One shaft carries a servo motor's rotor, drives the first planetary stage and takes the brake. Zero is the front bearing's front face, rearward positive.

- Sun gear: 12 teeth, module 0.6, 20 degrees, shift 0.4, meshing with three planets on radius 22.5 from -29.35 to -17.65. Nothing may reach forward of -30.5; the space round the sun is 22 mm across.
- Rotary seal for a 14 mm shaft: -8.5 to -1.5.
- Two bearings, 15 mm bore, 9 wide: at 0 and 25. The rear one is sprung forward.
- Rotor hub: 17 mm bore, 14 to 24, 4 mm keyway.
- Brake hub: 12 mm bore, 42.1 to 52.1, 4 mm keyway; it must not wander.
- Encoder magnet holder: 6 mm pin, 6 long, in the rear end at 59.

It runs at 3,000 rpm in both directions. Torque is 2 N m continuous, 3.2 peak, 5 in emergency stops. 300 a year.

A separate sun this small would leave no room for a bore: its roots lie on 6.2 mm. I therefore cut it on the shaft's nose. The whole shaft is 16MnCr5, turned from both ends, hobbed and case-hardened, which gives hard teeth and a hard seal track. All seats are then ground in one holding, between the centres on which the sun was hobbed, so that the sun runs true to the bearings.

Behind the teeth a 6.1 mm neck lets the hob run out. It is the weakest section: 16 × 5,000 / (π × 6.1³) = 112 MPa in an emergency stop.

The seal's track is 14 mm, so the 15 mm bearing slides over it without scratching it. A 20 mm collar stops the front bearing on one side and the rotor hub on the other. The hub's seat is 17.03 mm for a press fit, with a key. The brake hub sits on 11.98 mm between a 14.5 mm shoulder and a circlip groove. The end is bored 6 mm, 7 deep.

CAD program (CadQuery, mm):

```python
"""Rotor shaft.

The solid's z = 0 is the sun's front end, at -29.5 in the brief. The Z_ stations count from a point 118 in front of the brief's zero.
The centre hole in the sun's nose, and the radii that tools leave in corners, are left out.
"""

import math
import cadquery as cq

EDGE = 0.5  # chamfer and lead-in
BREAK = 0.3  # broken edge
TIGHT, PUSH = 0.03, 0.02  # on a pressed shaft; off a shaft that slides in a bought bore
LIGHT_SEAT = 0.006
MODULE, SUN, SHIFT, ADDENDUM, THINNING = 0.6, 12, 0.4, 0.9, 0.02
PRESSURE_ANGLE = 20
NECK_1_D = 6.1
NECK_ROUND = 2
SUN_1_D = MODULE * (SUN + 2 * (ADDENDUM + SHIFT))
Z_WINDOW_1 = 88
Z_WINDOW_1_END = 101
CAGE_1_WALLS = (7, 5)
THRUST_T = 2
THRUST_PLAY = 0.2
Z_CAGE_1_END = Z_WINDOW_1_END + CAGE_1_WALLS[1]
Z_PLATE_BOSS = Z_CAGE_1_END + THRUST_T + THRUST_PLAY
Z_REAR_PLATE_END = 157
Z_ROTOR_WEB = 132
ROTOR_SEAT_D, SHAFT_COLLAR_D, BRAKE_SHOULDER_D, BRAKE_SEAT_D, Z_SHAFT_END = 17, 20, 14.5, 12, 177
SHAFT_KEY = (4, 8, 2.5, 1.8)  # DIN 6885
MOTOR_BEARING, Z_MOTOR_BEARINGS = (15, 32, 9), (118, 143)  # 6002
MOTOR_SEAL = (14, 26, 7)
Z_MOTOR_SEAL = 116.5
JOURNAL_D = MOTOR_BEARING[0] + LIGHT_SEAT
Z_SHAFT = Z_WINDOW_1 + EDGE
BRAKE_FLANGE = 3
BRAKE_GAP = 0.2
BRAKE_HUB = (22, 10)
HUB_PLAY = 0.1
CLIP_GROOVE_D = 11.5
CLIP_GROOVE_W = 1.1
HOLDER_PIN = (6, 6)
Z_BRAKE_HUB = Z_REAR_PLATE_END + BRAKE_FLANGE + BRAKE_GAP / 2
Z_CLIP = Z_BRAKE_HUB + BRAKE_HUB[1] + HUB_PLAY
SHAFT_KEYS = [(ROTOR_SEAT_D, (Z_ROTOR_WEB + Z_MOTOR_BEARINGS[1]) / 2), (BRAKE_SEAT_D, Z_BRAKE_HUB + BRAKE_HUB[1] / 2)]
TRACK_1 = (Z_WINDOW_1 + EDGE, Z_WINDOW_1_END - EDGE)
Z_SEAL_TRACK, Z_JOURNAL_END = Z_PLATE_BOSS + 1, Z_MOTOR_BEARINGS[1] + MOTOR_BEARING[2] + 1
SHAFT_OUTSIDE = [
    (SUN_1_D, Z_SHAFT, BREAK), (SUN_1_D, TRACK_1[1]), (NECK_1_D, TRACK_1[1] + 1.5, 0, NECK_ROUND), (NECK_1_D, Z_SEAL_TRACK, 0, NECK_ROUND),
    (MOTOR_SEAL[0], Z_SEAL_TRACK, 1), (MOTOR_SEAL[0], Z_MOTOR_SEAL), (JOURNAL_D, Z_MOTOR_BEARINGS[0]),
    (JOURNAL_D, Z_MOTOR_BEARINGS[0] + MOTOR_BEARING[2]), (SHAFT_COLLAR_D, Z_MOTOR_BEARINGS[0] + MOTOR_BEARING[2], BREAK),
    (SHAFT_COLLAR_D, Z_ROTOR_WEB), (ROTOR_SEAT_D + TIGHT, Z_ROTOR_WEB), (ROTOR_SEAT_D + TIGHT, Z_MOTOR_BEARINGS[1], BREAK), (JOURNAL_D, Z_MOTOR_BEARINGS[1]),
    (JOURNAL_D, Z_JOURNAL_END - 1), (BRAKE_SHOULDER_D, Z_JOURNAL_END), (BRAKE_SHOULDER_D, Z_BRAKE_HUB), (BRAKE_SEAT_D - PUSH, Z_BRAKE_HUB),
    (BRAKE_SEAT_D - PUSH, Z_CLIP), (CLIP_GROOVE_D, Z_CLIP), (CLIP_GROOVE_D, Z_CLIP + CLIP_GROOVE_W), (BRAKE_SEAT_D - PUSH, Z_CLIP + CLIP_GROOVE_W),
    (BRAKE_SEAT_D - PUSH, Z_SHAFT_END, EDGE),
]
SHAFT_INSIDE = [(0, Z_SHAFT_END - HOLDER_PIN[1] - 1), (HOLDER_PIN[0], Z_SHAFT_END - HOLDER_PIN[1] - 1), (HOLDER_PIN[0], Z_SHAFT_END, BREAK)]


def half_section(outline, origin=0):
    """The half section of a turned piece whose own zero lies at the station origin."""
    points = [(d / 2, z - origin) for d, z, *_ in outline]
    section = cq.Sketch().polygon(points + points[:1])
    for d, z, *corner in outline:
        if corner:
            section.reset().vertices(cq.selectors.NearestToPointSelector((d / 2, z - origin, 0)))
            if corner[0]:
                section.chamfer(corner[0])
            else:
                section.fillet(corner[1])
    return section.reset()


def polar(r, angle):
    return r * math.cos(math.radians(angle)), r * math.sin(math.radians(angle))


def flank(module, teeth, shift, thinning, r0, r1, count=7):
    """(radius, angle from the tooth's middle) along an involute flank."""
    alpha, pitch_d = math.radians(PRESSURE_ANGLE), module * teeth
    base_r = pitch_d / 2 * math.cos(alpha)
    at_base = (module * (math.pi / 2 + 2 * shift * math.tan(alpha)) - thinning) / pitch_d + math.tan(alpha) - alpha
    roll = [math.sqrt(max((r / base_r) ** 2 - 1, 0)) for r in (r0, r1)]
    rolls = [roll[0] + (roll[1] - roll[0]) * k / (count - 1) for k in range(count)]
    return [(base_r * math.hypot(1, t), math.degrees(at_base - t + math.atan(t))) for t in rolls]


def tooth_gap(module, teeth, shift, thinning, length):
    root_r, over_r, half = module * (teeth / 2 - 1.25 + shift), module * (teeth / 2 + 1.1 + shift), 180 / teeth
    side = flank(module, teeth, shift, thinning, root_r, over_r)
    right = [polar(r, a - half) for r, a in side]
    left = [polar(r, half - a) for r, a in side[::-1]]
    return (
        cq.Workplane("XY")
        .moveTo(*polar(root_r, side[0][1] - half))
        .lineTo(*right[0])
        .spline(right[1:], includeCurrent=True)
        .lineTo(over_r + module, 0)
        .lineTo(*left[0])
        .spline(left[1:], includeCurrent=True)
        .lineTo(*polar(root_r, half - side[0][1]))
        .close()
        .extrude(length)
    )


def tooth_gaps(module, teeth, shift, thinning, length):
    """What is cut out of a blank, with a tooth on x."""
    gap = tooth_gap(module, teeth, shift, thinning, length).val()
    return cq.Workplane("XY").polarArray(0, 180 / teeth, 360, teeth).eachpoint(lambda loc: gap.moved(loc))


def key_seat(key, shaft_d, z):
    """A keyway, from its floor outward."""
    return cq.Workplane("YZ", origin=(shaft_d / 2 - key[2], 0, z)).slot2D(key[1], key[0], 90).extrude(key[0])


def solid_end(outline, index):
    return (0, outline[index][1])


shaft = (
    cq.Workplane("XZ")
    .placeSketch(half_section([solid_end(SHAFT_OUTSIDE, 0), *SHAFT_OUTSIDE, *SHAFT_INSIDE[::-1]], Z_SHAFT))
    .revolve(360, (0, 0, 0), (0, 1, 0))
)
shaft = shaft.cut(tooth_gaps(MODULE, SUN, SHIFT, THINNING, Z_WINDOW_1_END + 3 - Z_SHAFT))
for seat_d, z in SHAFT_KEYS:
    shaft = shaft.cut(key_seat(SHAFT_KEY, seat_d, z - Z_SHAFT))

result = shaft
```
